- Steers a row of caps, 20 mm across with a 1 mm radius round the base, from a bowl's inner track out to a rail.
- Datum: the bowl's axis; angles anticlockwise from above. Caps travel clockwise.
- It lies on an exit plate, a cone that falls 8° outward from an apex at x 25, y -25, 414 above the bench. The plate's inner edge is at radius 169.
- Caps arrive at 76° from a track 26 mm wide, between radii 169 and 195.
- They leave at 19° onto a rail whose inner lip is at radius 222.
- A fence bounds the row outside. Its face passes through radius 198 at 77°, 230.5 at 46.5° and 247 at 9°, and gets a 1 mm lining.
- Only one cap may pass abreast.
- The plate is lined 1 mm thick and shakes at 88 Hz. 200 a year.

A low step is enough to steer a flat cap, provided that it is higher than the 1 mm radius at the cap's base. One layer of 2 mm sheet, lined on top like the plate, does it, so the guide is a single piece of 304, laser cut, rolled to the plate's own 8° cone and welded on top.

Its guiding edge is an arc from radius 171 at 73° through 204 at 46° to 222.5 at 19°, where it meets the rail's lip. Against the fence this leaves a lane that narrows from 30 mm to 23.5, or 22.5 once the fence is lined. One cap fits and two do not.

Behind the edge the sheet runs on to the plate's inner edge, so there is no pocket to catch caps. The guiding edge is masked when the rest is lined, which keeps it square.

The part in CadQuery (millimetres):

```python
"""Exit guide. Laid on the exit plate, it leaves a lane one part wide along the fence, and its edge steers the row out to the rail."""

import math
import cadquery as cq

BOWL_R = 195
SHEET_T = 2
BUTT_GAP = 0.04  # degrees left open for the weld at the end of a rolled cone
RIM_Z = 376
NARROW_W = 26
TRACK_BANK = 8
EXIT_END, EXIT_APEX = 19, (25, -25, 414)
EXIT_GUIDE = ((171, 73), (204, 46), (222.5, EXIT_END + BUTT_GAP))
TRAY_R = 301


def sin(angle):
    return math.sin(math.radians(angle))


def cos(angle):
    return math.cos(math.radians(angle))


def tan(angle):
    return math.tan(math.radians(angle))


def polar(radius, angle):
    return radius * cos(angle), radius * sin(angle)


def arc(radius, start, end):
    return (radius, start), (radius, (start + end) / 2), (radius, end)


def cone_sheet(apex, slope, plan):
    """A conical sheet with square edges, whose upper face falls from the apex and covers the plan."""
    drop = TRAY_R * tan(slope)
    base = cq.Vector(apex[0], apex[1], apex[2] - drop)
    cone = cq.Workplane(obj=cq.Solid.makeCone(TRAY_R, TRAY_R / 10, 0.9 * drop, base)).faces("%CONE").val()
    face = cone.intersect(plan.extrude(2 * RIM_Z).val()).Faces()[0]
    sheet = face.thicken(-SHEET_T)
    return cq.Workplane(obj=cq.Solid.makeSolid(sheet.Shells()[0]))


EXIT_GUIDE_APEX = (*EXIT_APEX[:2], EXIT_APEX[2] + SHEET_T / cos(TRACK_BANK))

edge = [polar(*place) for place in EXIT_GUIDE]
lane = [polar(*place) for place in arc(BOWL_R - NARROW_W, EXIT_GUIDE[-1][1], EXIT_GUIDE[0][1])]
plan = (
    cq.Workplane("XY")
    .moveTo(*edge[0])
    .threePointArc(edge[1], edge[2])
    .lineTo(*lane[0])
    .threePointArc(lane[1], lane[2])
    .close()
)

result = cone_sheet(EXIT_GUIDE_APEX, TRACK_BANK, plan)
```
